Under each motor of a survey drone hangs a speed controller that sheds part of its heat, some 10 W in all, into the aluminium plate above it. This piece fills the 2.5 mm space between them. The controller's top is 34 × 54 mm, centred under the plate; at each short end a post, 9 mm wide, rises to the plate from 26.5 mm out. Four M4 screw heads, 7.6 mm across and 2.2 mm high, stand out of the plate into that space, 12.7 mm from the centre in both directions, and the plate has a 22 mm hole in its middle. Both faces are hard and not perfectly flat, and the controller must come off for repair. The motor shakes everything at up to 50 Hz. 360 are needed a year.

Two hard faces touch only at high spots, so the filler has to be soft. Soft heat-conducting silicone sheet 3 mm thick, filled with ceramic powder, is squeezed to 2.5 mm, a sixth of its thickness, and follows both faces. Without glue, the controller lifts off again.

The outline is the controller's own, 34 × 54 mm with 3 mm corners, to use all the area there is. At the short ends it laps the posts by 0.5 mm, which the soft sheet takes up. Round each screw head the pad is cut away 9 mm wide, which leaves 0.7 mm beside the head. These cuts run out to the long edges as open notches, so no thin strip is left outside a head to tear or fold under it. A waist of 16.5 mm remains between opposite notches.

The pad keeps about 1,510 mm², of which some 1,130 mm² lies against metal once the plate's middle hole is taken off. The sheet must conduct about 3 W/(m·K): even if all 10 W went this way, the drop across it would be 10 × 0.0025 / (3 × 0.00113), or about 7 K. Plain silicone, at about 0.2 W/(m·K), would need some 110 K and let the controller overheat. A flat outline like this is laser-cut from sheet with no die to pay for.

The model, in CadQuery:

```python
"""Thermal pad."""

import math
import cadquery as cq

MOTOR_BOLTS = 36
ESC = (34, 54, 16)
THERMAL_PAD = 3


def polar(r, angle):
    return r * math.cos(math.radians(angle)), r * math.sin(math.radians(angle))


def circle_of(d, count, start=45):
    return [polar(d / 2, start + k * 360 / count) for k in range(count)]


MOTOR_SCREWS = circle_of(MOTOR_BOLTS, 4)

# The screw clearances run out through the long sides of the pad
clearances = (
    cq.Workplane("XY")
    .pushPoints(MOTOR_SCREWS)
    .rect(9, 9)
    .extrude(THERMAL_PAD)
)

result = (
    cq.Workplane("XY")
    .rect(*ESC[:2])
    .extrude(THERMAL_PAD)
    .edges("|Z")
    .fillet(3)
    .cut(clearances)
)
```
